Tools of all kinds bolt to this part, the end of a six-axis arm with 7 kg payload, so its front must be a face to ISO 9409-1-31.5-4-M5: 40 h8 outside, a 20 H7 recess, four M5 at 45° on a 31.5 circle, and a 5 mm dowel hole at 0° that is open 5 mm deep. Behind it, 8 mm from that face, is a reducer's output, 40 mm across, with a 14 mm recess 2.5 deep, an 8 mm hole in its middle that must be closed, four M4 threads on a 30 circle 16.5° either side of 90° and 270°, and a 5 mm dowel at radius 15.75 and 0° that stands out 3 mm. Tilt reaches 32 N m and twist 18 N m; a 4 mm wide gauge key must find the zero position at the rim, 22° from the dowel. We build 1,000 arms a year, and tools are changed often in dusty halls.

Repeated tool changes wear threads and pilots, and paint would spoil the fits, so I choose bare stainless steel 303. The part is round, and what matters most is that the front recess runs true to the rear spigot. Both are turned in one chucking; holes and notch follow.

A spigot 14 mm across and 2 mm high centres the flange and covers the 8 mm hole. The dowel hole goes right through: the reducer's dowel fills 3 mm from behind and leaves 5 mm for the tool's pin.

The M4 heads lie in 4.5 mm counterbores, below the face, with 3.5 mm of steel under them. At 4 kN each they press with 16 kN. A 40 mm round face stays shut until the load shifts by a quarter of its radius: 16 × 5 = 80 N m, against 32. The key gets a notch in the rim, 1.5 mm deep, which runs 5 mm back from the front face. Its 4 mm cutter is centred 0.5 mm outside the rim, so the notch is round and only 3.8 mm wide there: the key's nose must be rounded to a 2 mm radius, as a square one will not go in.

The model, in FreeCAD:

```python
"""Tool flange. z = 0 is its rear face, on the reducer's output; the front face, for tools, is at z = 8."""

import math
import FreeCAD as App
import Part
from FreeCAD import Vector

STOCK = 1.5  # how far the notch's cutter starts above the face
LEAD = 0.5  # lead-in chamfers
PLAY = 0.04  # comes off pilots and running shafts
CLEAR = {3: 3.4, 4: 4.5, 5: 5.5, 6: 6.6, 8: 9.0}
OUT_BOLTS = (30, 4, 4)  # circle, count, screw
DOWEL = (5, 15.75)
ZERO_NOTCH = (4, 5)
NOTCH_RADIUS = 20.5  # on the turning side
FLANGE_NOTCH = 22  # degrees from the dowel hole
FLANGE, FLANGE_THICK, FLANGE_RECESS, FLANGE_SPIGOT = 40, 8, (20, 4), (14, 2)  # ISO 9409-1-31.5-4-M5
FLANGE_PAIR = 16.5
TOOL_BOLTS = (31.5, 4, 5)  # circle, count, screw


def polar(radius, degrees):
    return (radius * math.cos(math.radians(degrees)), radius * math.sin(math.radians(degrees)))


def ring(bolts):
    """Evenly spaced holes that straddle the x axis."""
    circle, count, screw = bolts
    return [polar(circle / 2, (k + 0.5) * 360 / count) for k in range(count)]


def rod(d, z0, z1, at=(0, 0)):
    return Part.makeCylinder(d / 2, z1 - z0, Vector(*at, z0))


def spun(points):
    """The solid that an outline of (radius, z) sweeps about the z axis."""
    outline = [Vector(r, 0, z) for r, z in points]
    face = Part.Face(Part.makePolygon(outline + outline[:1]))
    return face.revolve(Vector(0, 0, 0), Vector(0, 0, 1), 360)


def output_holes():
    """The tool flange is screwed in two opposite gaps between its own four threads, and dowelled in a third."""
    return [polar(OUT_BOLTS[0] / 2, a + b) for a in (90, 270) for b in (-FLANGE_PAIR, FLANGE_PAIR)]


FLANGE_PILOT = (FLANGE_SPIGOT[0] - PLAY) / 2
FLANGE_OUTSIDE = [(FLANGE_PILOT - LEAD, -FLANGE_SPIGOT[1]), (FLANGE_PILOT, LEAD - FLANGE_SPIGOT[1]), (FLANGE_PILOT, 0), (FLANGE / 2 - LEAD, 0), (FLANGE / 2, LEAD),
                  (FLANGE / 2, FLANGE_THICK - LEAD), (FLANGE / 2 - LEAD, FLANGE_THICK)]
RECESS_RADIUS, RECESS_FLOOR = FLANGE_RECESS[0] / 2, FLANGE_THICK - FLANGE_RECESS[1]
FLANGE_CUTS = {
    "recess": [spun([(0, FLANGE_THICK), (RECESS_RADIUS + LEAD, FLANGE_THICK), (RECESS_RADIUS, FLANGE_THICK - LEAD), (RECESS_RADIUS, RECESS_FLOOR), (0, RECESS_FLOOR)])],
    "output screws": [rod(CLEAR[OUT_BOLTS[2]], 0, FLANGE_THICK, at) for at in output_holes()],
    "counterbores": [rod(7.5, FLANGE_THICK - 4.5, FLANGE_THICK, at) for at in output_holes()],
    "tool threads": [rod(TOOL_BOLTS[2], 0, FLANGE_THICK, at) for at in ring(TOOL_BOLTS)],
    "dowel hole": [rod(DOWEL[0], 0, FLANGE_THICK, (DOWEL[1], 0))],
    "zero notch": [rod(ZERO_NOTCH[0], FLANGE_THICK - ZERO_NOTCH[1], FLANGE_THICK + STOCK, polar(NOTCH_RADIUS, FLANGE_NOTCH))],
}

flange = spun([(0, -FLANGE_SPIGOT[1]), *FLANGE_OUTSIDE, (0, FLANGE_THICK)])
for tools in FLANGE_CUTS.values():
    for tool in tools:
        flange = flange.cut(tool)

result = flange
Part.show(result)
```
